Needed: a piece that keeps a servo motor's rear bearing in its seat, so that the encoder beside it doesn't shift. Datum: the shaft's axis and the bearing's front face; z points forward, out of the seat.

- Bearing 12 × 28 × 8 mm. Its outer ring offers a flat face from 23 to 27.4 mm diameter; everything inside that turns or is a thin shield.
- The shaft in front of it is 15 mm thick.
- The bracket's face lies at z = -0.2, as the bearing stands proud.
- Two M2.5 screws come through the bracket from behind, 39 mm apart across the axis. Their tips reach z = 1.6, and nobody can reach this side with a tool.
- Room: 51 mm diameter, with potted winding at z = 2.1.
- Load: 74 N along the shaft, out of the seat, at up to 90 °C, without loosening.
- 100,000 a year.

With no tool on this side, the piece has to be its own nut. A flat plate, 1.5 mm thick, fits under the winding with 0.6 mm to spare. It gives an M2.5 screw just over three turns of thread, so I use steel, S355. It is stamped, tapped in the die and zinc plated.

A 34 mm disc with a 24 mm opening bears on the outer ring only and clears the shield. Two ears, 9 mm wide, carry the threads 39 mm apart.

The bearing stands 0.2 mm proud, so the screws bend the ears toward the bracket and the plate acts as a spring. I estimate 500 N of clamping, still to be tested, against the 74 N load. The weakest section lies across the opening: 250 N × 5.8 mm over a section modulus of 3.75 mm³ gives about 390 MPa. That is just past the steel's yield of 355 MPa, so the plate may take a slight set when it is first tightened, and the test must show what grip is left. Corners of 1.5 mm radius ease the stress where the ears leave the disc.

The part in FreeCAD (millimetres):

```python
"""Bearing retainer. A tapped plate on the rear bearing's outer ring

Two screws from the encoder's side draw its ears up to the bracket, and it presses with about 500 N; it is flat here"""

import math

import FreeCAD as App
import Part
from FreeCAD import Vector

REAR_OPENING = 24
BOSS_R = 19.5
SMALL_D = 2.5
RETAINER_T, RETAINER_D, RETAINER_EAR = 1.5, 34, 9

r = RETAINER_D / 2
h = RETAINER_EAR / 2
x = math.sqrt(r**2 - h**2)  # where the ears meet the disc

flat = Part.Wire([edge.toShape() for edge in (
    Part.Arc(Vector(x, h, 0), Vector(0, r, 0), Vector(-x, h, 0)),
    Part.LineSegment(Vector(-x, h, 0), Vector(-BOSS_R, h, 0)),
    Part.Arc(Vector(-BOSS_R, h, 0), Vector(-BOSS_R - h, 0, 0), Vector(-BOSS_R, -h, 0)),
    Part.LineSegment(Vector(-BOSS_R, -h, 0), Vector(-x, -h, 0)),
    Part.Arc(Vector(-x, -h, 0), Vector(0, -r, 0), Vector(x, -h, 0)),
    Part.LineSegment(Vector(x, -h, 0), Vector(BOSS_R, -h, 0)),
    Part.Arc(Vector(BOSS_R, -h, 0), Vector(BOSS_R + h, 0, 0), Vector(BOSS_R, h, 0)),
    Part.LineSegment(Vector(BOSS_R, h, 0), Vector(x, h, 0)),
)])
retainer = Part.Face(flat).extrude(Vector(0, 0, RETAINER_T))

corners = [e for e in retainer.Edges
           if e.BoundBox.ZLength > RETAINER_T / 2 and abs(e.CenterOfMass.x) < BOSS_R - 1]
retainer = retainer.makeFillet(RETAINER_T, corners)

retainer = retainer.cut(Part.makeCylinder(REAR_OPENING / 2, RETAINER_T))
for sx in (-BOSS_R, BOSS_R):
    retainer = retainer.cut(Part.makeCylinder(SMALL_D / 2, RETAINER_T, Vector(sx, 0, 0)))

result = retainer
Part.show(result)
```
